- Job: the outer cheek of a crawler track. It ties the drive case to the idler, and tools can be bolted to it.
- Datum: drive axle at the track's mid-plane; X toward the idler, Y up, Z outward.
- Drive case: flat face at Z = 18, M3 threads at X = 34 and 99, Y = ±14.5; a test screw, 9.5 mm head, at X = 53.
- Sprocket hub: 32 mm diameter, out to Z = 24.7.
- Wheel rims and belt: turn behind the plate, out to Z = 17.5.
- Idler axle: at X = 130, with flats 8 mm apart. It must slide 2 mm in and 4 mm out, pushed by its own M3 screw, along X at Z = 21.5, from X = 120.
- Two wear strips, 1 × 74 mm from X = 27, at Y = ±19.9 to ±20.9, reach to Z = 19.3 and need holding.
- Tools: four M5 screws at X = 24 and 108, Y = ±10; 16 kg over two plates.
- Pipe wall: radius 102.5 about a line 60 mm inboard and 37 mm above the axle. Keep 2 mm off. The plate must fit either side of the machine.
- Wet, gritty; 120 a year.

The pipe wall shapes this plate. It is 7 mm thick, enough to bring its flat face past the hub's end and give the M5 tool screws 7 mm of thread, but a square edge at that thickness would meet the wall. So the outer face is flat only to Y = ±14 and then falls away at 33 degrees to the edges at ±23.5. Both corners of the bevel stay about 3 mm clear. So does the hub's chamfered rim, which stands up to 0.35 mm proud of the bevels. Both edges are bevelled alike, so one part serves either side.

It is milled from 6061 and anodised. The idler's axle slides in a slot 8.06 mm wide from X = 120 to 139, whose inner end takes the screw's push. A 3.4 mm hole from the far end lets a key reach that screw. Grooves 1.5 mm deep hold the wear strips without screws.

The case screws sit in 5 mm deep counterbores, so their heads don't stand out toward the pipe. An 11 mm hole keeps the test screw within reach. The tool threads go right through, so a tool's screws may enter 7 mm at most: the case lies against the plate's back, and the wheels turn 0.5 mm behind it.

CAD program (build123d, mm):

```python
"""Outer side plate."""

import math
from collections import namedtuple
from build123d import *

PITCH = {2: 0.4, 2.5: 0.45, 3: 0.5, 4: 0.7, 5: 0.8}
CLEARANCE = {2: 2.4, 2.5: 2.9, 3: 3.4, 4: 4.5, 5: 5.5}
DRILL_POINT = 140
SIDES = (1, -1)
NX = (-1, 0, 0)
NZ = (0, 0, -1)
WHEELBASE = 130
HUB_D = 32
CASE_R = 19.9
CASE_Z = 18
PLATE_R = 25
PLATE_T = 7
PLATE_CORNER = 16
PLATE_Z = CASE_Z + PLATE_T
OUTER_HALF, OUTER_FLAT, OUTER_SLOPE = 23.5, 14, 33  # the outer plate's edges stay 3 mm clear of the wall of a 205 mm pipe
STRIP_X, STRIP_L, STRIP_T, STRIP_GRIP, STRIP_SLOT = 27, 74, 1, 1.5, 1.7  # wear strips lie 1 mm off the belt's lugs, and bear only on an obstacle
AXLE_FLATS = 8
JACK_X = 120
JACK_Z = 21.5
PLATE_SCREWS = [(x, s * 14.5) for x in (34, 99) for s in SIDES]
BRACKET_SCREWS = [(x, s * 10) for x in (24, 108) for s in SIDES]
TRACK_VENT_X = 53
Bore = namedtuple("Bore", "at way d depth through thread pitch ream sink head", defaults=(True, 0, 0, False, 0, None))


def plain(at, way, d, depth, through=True):
    return Bore(at, way, d, depth, through)


def clear(at, way, m, depth, head=None):
    """Clearance hole for a screw; head is a counterbore's diameter and depth."""
    return Bore(at, way, CLEARANCE[m], depth, head=head)


def tapped(at, way, m, depth, through=False, pitch=None):
    """A blind thread is drilled two pitches deeper than it is tapped."""
    pitch = pitch or PITCH[m]
    return Bore(at, way, m, depth if through else depth + 2 * pitch, through, depth, pitch)


def pilot(hole):
    """The drill that goes before the tap or reamer."""
    return round((hole.d - hole.pitch) * 20) / 20 if hole.thread else hole.d - 0.2 * hole.ream


def bores(holes):
    for hole in holes:
        r, drill_r = hole.d / 2, pilot(hole) / 2
        if hole.head:
            rim = [(hole.head[0] / 2, 0), (hole.head[0] / 2, hole.head[1]), (r, hole.head[1])]
        else:
            rim = [(hole.sink / 2, 0), (r, hole.sink / 2 - r)] if hole.sink else [(r, 0)]
        if hole.through:
            tip = [(r, hole.depth), (0, hole.depth)]
        else:
            full, end = hole.thread or hole.depth, hole.depth + 0.7 * hole.ream
            tip = [(r, full), (drill_r, full), (drill_r, end), (0, end + drill_r / math.tan(math.radians(DRILL_POINT / 2)))]
        outline = Plane(hole.at, z_dir=hole.way) * Plane.XZ.location * rounded([(0, 0), *rim, *dict.fromkeys(tip)])
        revolve(outline, axis=Axis(hole.at, hole.way), mode=Mode.SUBTRACT)


def rounded(corners):
    """A face through corners (x, y), or (x, y, radius) where they are round."""
    edges, ends = [], []
    for before, here, after in zip(corners[-1:] + corners[:-1], corners, corners[1:] + corners[:1]):
        p = Vector(here[:2])
        if len(here) == 2:
            ends.append((p, None, p))
            continue
        a, b = (Vector(before[:2]) - p).normalized(), (Vector(after[:2]) - p).normalized()
        half = math.radians(a.get_angle(b)) / 2
        back = here[2] / math.tan(half)
        ends.append((p + a * back, p + (a + b).normalized() * (here[2] / math.sin(half) - here[2]), p + b * back))
    for (start, middle, end), (following, _, _) in zip(ends, ends[1:] + ends[:1]):
        if middle:
            edges.append(Edge.make_three_point_arc(start, middle, end))
        if (following - end).length > 1e-6:
            edges.append(Edge.make_line(end, following))
    return Face(Wire(edges))


def oblong(x0, x1, y0, y1, r):
    return rounded([(x0, y0, r), (x1, y0, r), (x1, y1, r), (x0, y1, r)])


def oval(size, more=0, at=(0, 0)):
    x, y = size[0] / 2 + more, size[1] / 2 + more
    return oblong(at[0] - x, at[0] + x, at[1] - y, at[1] + y, y)


def disc(r, at=(0, 0)):
    return Face(Wire.make_circle(r, Plane((*at, 0))))


def on_x(x):
    """Sketch plane across X: its axes are y and z."""
    return Plane.YZ.offset(x)


def on_z(z):
    return Plane.XY.offset(z)


def pad(face, plane, height, mode=Mode.ADD):
    extrude(plane * face, amount=abs(height), dir=plane.z_dir * math.copysign(1, height), mode=mode)


def pocket(face, plane, height):
    pad(face, plane, height, Mode.SUBTRACT)


PLATE_BOLTS = [clear((x, y, PLATE_Z), NZ, 3, PLATE_T, (6, 5)) for x, y in PLATE_SCREWS]
JACK_WAY = plain((WHEELBASE + PLATE_R, 0, JACK_Z), NX, 3.4, PLATE_R - 8)
MOUNTING_TAPS = [tapped((x, y, PLATE_Z), NZ, 5, PLATE_T, True) for x, y in BRACKET_SCREWS]  # for tools
OUTER_PLATE_HOLES = [*PLATE_BOLTS, JACK_WAY, *MOUNTING_TAPS, plain((TRACK_VENT_X, 0, PLATE_Z), NZ, 11, PLATE_T)]


def side_plate(half, flat, slope):
    """Half is half its height, and flat half that of the face between its two bevels."""
    slot_y = CASE_R + STRIP_T + 0.1 - STRIP_SLOT / 2
    with BuildPart() as plate:
        pad(oblong(-PLATE_R, WHEELBASE + PLATE_R, -half, half, PLATE_CORNER), on_z(CASE_Z), PLATE_T)
        for s in SIDES:
            bevel = rounded([(s * flat, PLATE_Z), (s * half, PLATE_Z - (half - flat) * math.tan(math.radians(slope))), (s * half, PLATE_Z)])
            pocket(bevel, on_x(-PLATE_R), WHEELBASE + 2 * PLATE_R)
            pocket(oval((STRIP_L + 2.4, STRIP_SLOT), at=(STRIP_X + STRIP_L / 2, s * slot_y)), on_z(CASE_Z), STRIP_GRIP)
        pocket(disc(HUB_D / 2 + 0.5), on_z(CASE_Z), PLATE_T)
        pocket(oblong(JACK_X, WHEELBASE + 9, -AXLE_FLATS / 2 - 0.03, AXLE_FLATS / 2 + 0.03, 2.2), on_z(CASE_Z), PLATE_T)  # the idler's axle slides here
    return plate.part


with BuildPart() as plate:
    add(side_plate(OUTER_HALF, OUTER_FLAT, OUTER_SLOPE))
    bores(OUTER_PLATE_HOLES)

result = plate.part
```
